- Frames the display and breaker lever of a household voltage stabiliser, and insulates the display board, which is tied to neutral. Children can reach it.
- Datum: its centre on the steel cover's face, z forward. The cover, 0.8 mm thick, has a 100 x 111 opening and 5.5 mm holes at (±46, ±61.5). Its side panels stand at z = 9.5.
- Breaker nose: 45 x 17.8, centre (0, -35.5), front at z = -2.5. The lever swings 80° along x and reaches z = 7 at mid-throw.
- Display board: front at z = -7, screw holes at (±35, -9) and (±35, 49).
- On it: readouts 50.3 x 19 at (-5, 17.5) and (-5, 41.5), fronts at z = 1; ten lamps along x = 25.5, 6 apart, centred on y = 20; a 16 x 10 key at (12.5, -4.5), with an 18 x 13 flange behind, its front at z = 0.3.
- A 79 x 68 x 0.5 film, centred at (0, 20), covers the display.
- 3,000 a year.

A finger must get hold of the lever. On a plain face 5 mm high it would stand only 2 mm proud at mid-throw, so a scoop goes down to z = -3.5 and frees the 9.5 mm that stand out of the breaker's nose. Its ends curve up at radius 35.5 along the throw, and a 46 x 19 window fits the nose.

The body is 108 x 135 mm with 1.8 mm walls, thinned to 1.3 mm where the crown is cut flat beside the window, and covers the cover's opening by 4 mm at the sides and 12 mm above and below. The film lies in a recess with its floor at z = 2.7, just ahead of the readouts. Each lamp shines in its own 4.6 mm cell, so a lit one does not light its neighbour. That holds only for lamps that reach into the cells, which start 5 mm ahead of the board; for flatter lamps the cell walls must first be lengthened to meet them. The key's opening, 16.8 x 10.8 mm, is smaller than its flange.

Four bosses carry the board, and four 5 mm pegs pass the cover for push-on clips. Both are bored, which also avoids sink marks on the face.

ABS V0 insulates, resists flame and moulds with a clean surface. One moulding replaces frame, light guide and board holder, and all of it draws straight, without slides.

CAD program (FreeCAD, mm):

```python
"""Bezel. z = 0 lies on the cover."""

import FreeCAD as App
import Part
from FreeCAD import Vector
from math import radians, sin, sqrt, tan

DEPTH = 161.5
STRIP_STEP = 9.5
STRIP_DEPTH = DEPTH - STRIP_STEP
BEZEL_W, BEZEL_H, BEZEL_Z, BEZEL_CROWN, BEZEL_R = 108, 135, 97.5, 5, 730
BEZEL_WALL, BEZEL_CORNER, BEZEL_EDGE, BEZEL_BLEND, BEZEL_DRAFT = 1.8, 3, 1.5, 0.5, 3
BEZEL_PEGS = (92, 123)
PEG_D = 5
PEG_BORE = 2.8
PEG_L = 6
BEZEL_BOSS_D, BEZEL_PILOT, BEZEL_PILOT_L = 5.6, 2.4, 8.5
WINDOW_W = 79
WINDOW_H = 68
WINDOW_Z = 117.5
WINDOW_FLOOR = 2.7
WINDOW_CORNER = 1
WINDOW_GAP = 0.3
FLAT_LEVEL, FLAT_H, FLAT_DRAFT = 3.3, 67, 15  # a flat across the crown, which leaves raised bands above and below the window
SCOOP_H, SCOOP_FLAT, SCOOP_R, SCOOP_FLOOR, SCOOP_DRAFT = 32, 53, 35.5, -3.5, 10
READOUT_W = 50.3
READOUT_H = 19
READOUT_X = -5
READOUT_Z = (115, 139)
READOUT_GAP = 0.35
BAR_X, BAR_PITCH, BAR_LEDS, CELL = 25.5, 6, 10, 4.6
CELL_WALL, CELL_FOOT = 1.1, -2  # each lamp of the load bar shines in a cell of its own
KEY_W = 16
KEY_H = 10
KEY_CORNER = 2
KEY_X = 12.5
KEY_Z = 93
KEY_GAP = 0.4
DISPLAY_DEPTH = 145
DISPLAY_SCREWS = (70, 58)
BREAKER_Z = 62
BREAKER_W = 17.8
NOSE_W = 45
MOULD_DRAFT = 1
CORE_DRAFT = 0.6


def grid(pitch, count, centre=(0, 0)):
    return [(centre[0] + (i - (count[0] - 1) / 2) * pitch[0], centre[1] + (j - (count[1] - 1) / 2) * pitch[1])
            for i in range(count[0]) for j in range(count[1])]


def outline(corners):
    """A face through corners (u, v) or (u, v, radius)."""
    points = [Vector(c[0], c[1], 0) for c in corners]
    turns = []
    for i, c in enumerate(corners):
        point = points[i]
        if len(c) > 2 and c[2]:
            back = (points[i - 1] - point).normalize()
            ahead = (points[(i + 1) % len(points)] - point).normalize()
            half = back.getAngle(ahead) / 2
            inward = (back + ahead).normalize()
            turns.append((point + back * (c[2] / tan(half)),
                          point + inward * (c[2] / sin(half) - c[2]),
                          point + ahead * (c[2] / tan(half))))
        else:
            turns.append((point, None, point))
    edges = []
    for (start, middle, end), following in zip(turns, turns[1:] + turns[:1]):
        if middle is not None:
            edges.append(Part.Arc(start, middle, end).toShape())
        edges.append(Part.makeLine(end, following[0]))
    return Part.Face(Part.Wire(edges))


def both_sides(half):
    """A line from left to right, from its right half."""
    return [(-p[0], *p[1:]) for p in half[::-1]] + half


def lean(height, draft=MOULD_DRAFT):
    """How far a drafted wall of this height leans."""
    return height * tan(radians(draft))


def bar_along_x(corners, reach):
    """A bar from x = -reach to reach, through corners (y, z, radius)."""
    face = outline(corners).rotated(Vector(0, 0, 0), Vector(1, 1, 1), 120)
    return face.translated(Vector(-reach, 0, 0)).extrude(Vector(2 * reach, 0, 0))


def bar_along_y(corners, reach):
    """A bar from y = -reach to reach, through corners (x, z, radius)."""
    face = outline(corners).rotated(Vector(0, 0, 0), Vector(1, 0, 0), 90)
    return face.translated(Vector(0, reach, 0)).extrude(Vector(0, -2 * reach, 0))


def rounded_block(width, height, corner, deep, draft=0):
    """A block on z = 0 with rounded corners, which narrows upwards by its draft."""
    wires = []
    for z, inset in ((0, 0), (deep, lean(deep, draft))):
        x, y, r = width / 2 - inset, height / 2 - inset, corner - inset
        wire = outline([(-x, -y, r), (x, -y, r), (x, y, r), (-x, y, r)]).OuterWire
        wires.append(wire.translated(Vector(0, 0, z)))
    return Part.makeLoft(wires, True, True)


def inside_corners(part):
    """The edges at which two faces meet in a sharp hollow."""
    corners = []
    for edge in part.Edges:
        faces = part.ancestorsOfType(edge, Part.Face)
        if len(faces) != 2:
            continue
        middle = edge.valueAt((edge.FirstParameter + edge.LastParameter) / 2)
        a, b = [face.normalAt(*face.Surface.parameter(middle)) for face in faces]
        # beside a hollow edge, square to the line that halves it, lies material
        if a.cross(b).Length > sin(radians(20)) and part.isInside(middle + (a - b) * 0.01, 1e-6, False):
            corners.append(edge)
    return corners


def crown(drop):
    """What lies behind the bezel's curved face, drop below it."""
    side, foot = BEZEL_W / 2 + 5, -15
    rim = BEZEL_CROWN - BEZEL_R + sqrt((BEZEL_R - drop) ** 2 - side ** 2)
    left, right = Vector(-side, -BEZEL_H, rim), Vector(side, -BEZEL_H, rim)
    arc = Part.Arc(left, Vector(0, -BEZEL_H, BEZEL_CROWN - drop), right).toShape()
    rest = Part.makePolygon([right, Vector(side, -BEZEL_H, foot), Vector(-side, -BEZEL_H, foot), left])
    return Part.Face(Part.Wire([arc] + rest.Edges)).extrude(Vector(0, 2 * BEZEL_H, 0))


def scoop(grow):
    """The finger recess round the breaker's nose, larger by grow."""
    floor_h = SCOOP_H - 2 * (BEZEL_CROWN - SCOOP_FLOOR + grow) * tan(radians(SCOOP_DRAFT)) + 2 * grow
    floor_z = SCOOP_FLOOR - grow
    deep = 3 * BEZEL_CROWN
    radius = SCOOP_R + grow
    side = SCOOP_FLAT / 2 + radius
    body = bar_along_x(both_sides([(floor_h / 2, floor_z), (floor_h / 2 + lean(deep, SCOOP_DRAFT), floor_z + deep)]), 2 * BEZEL_W)
    body.translate(Vector(0, BREAKER_Z - BEZEL_Z, 0))
    body = body.common(bar_along_y([(-side, floor_z, radius), (side, floor_z, radius),
                                    (side, floor_z + radius + 1), (-side, floor_z + radius + 1)], BEZEL_H))
    floor = min(body.Faces, key=lambda f: f.CenterOfMass.z)
    return body.makeFillet(BEZEL_BLEND + grow, [e for e in floor.Edges if e.BoundBox.XLength > SCOOP_FLAT / 2])


def window_pocket(grow):
    """The flat recess for the display window, larger by grow."""
    margin = WINDOW_GAP + grow
    body = rounded_block(WINDOW_W + 2 * margin, WINDOW_H + 2 * margin, WINDOW_CORNER + margin, 2 * BEZEL_CROWN, -BEZEL_DRAFT)
    body = body.makeFillet(margin, [e for e in body.Edges if e.CenterOfMass.z < 0.1])
    return body.translated(Vector(0, WINDOW_Z - BEZEL_Z, WINDOW_FLOOR - grow))


def window_flat():
    """Cuts the crown down to the window's face, and runs out before the bezel's sides."""
    section = both_sides([(FLAT_H / 2, FLAT_LEVEL, BEZEL_BLEND), (FLAT_H / 2 + lean(BEZEL_CROWN, FLAT_DRAFT), FLAT_LEVEL + BEZEL_CROWN)])
    return bar_along_x(section, BEZEL_W / 2).translated(Vector(0, WINDOW_Z - BEZEL_Z, 0))


def cored_hole(d, deep, draft):
    """A drafted blind hole above z = 0, with a rounded floor."""
    face = outline([(0, 0), (d / 2, 0), (d / 2 - lean(deep, draft), deep, d / 4), (0, deep)])
    return face.rotated(Vector(0, 0, 0), Vector(1, 0, 0), 90).revolve(Vector(0, 0, 0), Vector(0, 0, 1), 360)


def bezel_body(inset):
    """The crowned slab, smaller all round by inset, but for its back."""
    body = rounded_block(BEZEL_W - 2 * inset, BEZEL_H - 2 * inset, BEZEL_CORNER - inset, BEZEL_CROWN + 1, BEZEL_DRAFT)
    body = body.common(crown(inset))
    top = max(body.Faces, key=lambda f: f.CenterOfMass.z)
    return body.makeFillet(BEZEL_BLEND if inset else BEZEL_EDGE, top.Edges)


def light_cells():
    """The ladder of walls between the lamps of the load bar, and the cells in it."""
    deep = WINDOW_FLOOR - CELL_FOOT
    ladder = rounded_block(CELL + 2 * CELL_WALL, (BAR_LEDS - 1) * BAR_PITCH + CELL + 2 * CELL_WALL,
                           BEZEL_BLEND + CELL_WALL, deep, -MOULD_DRAFT)
    ladder.translate(Vector(BAR_X, WINDOW_Z - BEZEL_Z, CELL_FOOT))
    cell = rounded_block(CELL, CELL, BEZEL_BLEND, deep, MOULD_DRAFT)
    cells = [cell.translated(Vector(x, y, CELL_FOOT))
             for x, y in grid((0, BAR_PITCH), (1, BAR_LEDS), (BAR_X, WINDOW_Z - BEZEL_Z))]
    return ladder, cells


board_z = DISPLAY_DEPTH - STRIP_DEPTH
bosses = [Vector(x, y, board_z) for x, y in grid(DISPLAY_SCREWS, (2, 2), (0, WINDOW_Z - BEZEL_Z))]
pegs = [Vector(x, y, 0) for x, y in grid(BEZEL_PEGS, (2, 2))]
ladder, cells = light_cells()
pilot, peg_bore = cored_hole(BEZEL_PILOT, BEZEL_PILOT_L, CORE_DRAFT), cored_hole(PEG_BORE, PEG_L + BEZEL_WALL, MOULD_DRAFT)

peg = Part.makeCone(PEG_D / 2 - lean(PEG_L, CORE_DRAFT), PEG_D / 2, PEG_L, Vector(0, 0, -PEG_L))
peg = peg.makeChamfer(0.4, [min(peg.Edges, key=lambda e: e.CenterOfMass.z)])
peg = peg.fuse(Part.makeCylinder(PEG_D / 2, BEZEL_CROWN))
boss = Part.makeCone(BEZEL_BOSS_D / 2, BEZEL_BOSS_D / 2 + lean(WINDOW_FLOOR - board_z), WINDOW_FLOOR - board_z)
inside = window_pocket(BEZEL_WALL).multiFuse(
    [scoop(BEZEL_WALL), ladder] + [peg.translated(p) for p in pegs] + [boss.translated(p) for p in bosses])
inside = inside.common(crown(BEZEL_WALL / 2))

bezel = bezel_body(0).cut(bezel_body(BEZEL_WALL)).fuse(inside)
bezel = bezel.makeFillet(BEZEL_BLEND, inside_corners(bezel))
for tool in [scoop(0), window_flat(), window_pocket(0)] + cells:
    bezel = bezel.cut(tool)

openings = [(0, BREAKER_Z, NOSE_W + 1, BREAKER_W + 1.2, BEZEL_BLEND)]  # DIN 43880 cover window
openings += [(READOUT_X, z, READOUT_W + 2 * READOUT_GAP, READOUT_H + 2 * READOUT_GAP, BEZEL_BLEND) for z in READOUT_Z]
openings += [(KEY_X, KEY_Z, KEY_W + 2 * KEY_GAP, KEY_H + 2 * KEY_GAP, KEY_CORNER + KEY_GAP)]
for x, z, width, height, corner in openings:
    opening = rounded_block(width, height, corner, 4 * BEZEL_CROWN)
    bezel = bezel.cut(opening.translated(Vector(x, z - BEZEL_Z, -2 * BEZEL_CROWN)))
for p in bosses:
    bezel = bezel.cut(pilot.translated(p))
for p in pegs:
    bezel = bezel.cut(peg_bore.translated(p - Vector(0, 0, PEG_L)))

result = bezel
Part.show(result)
```
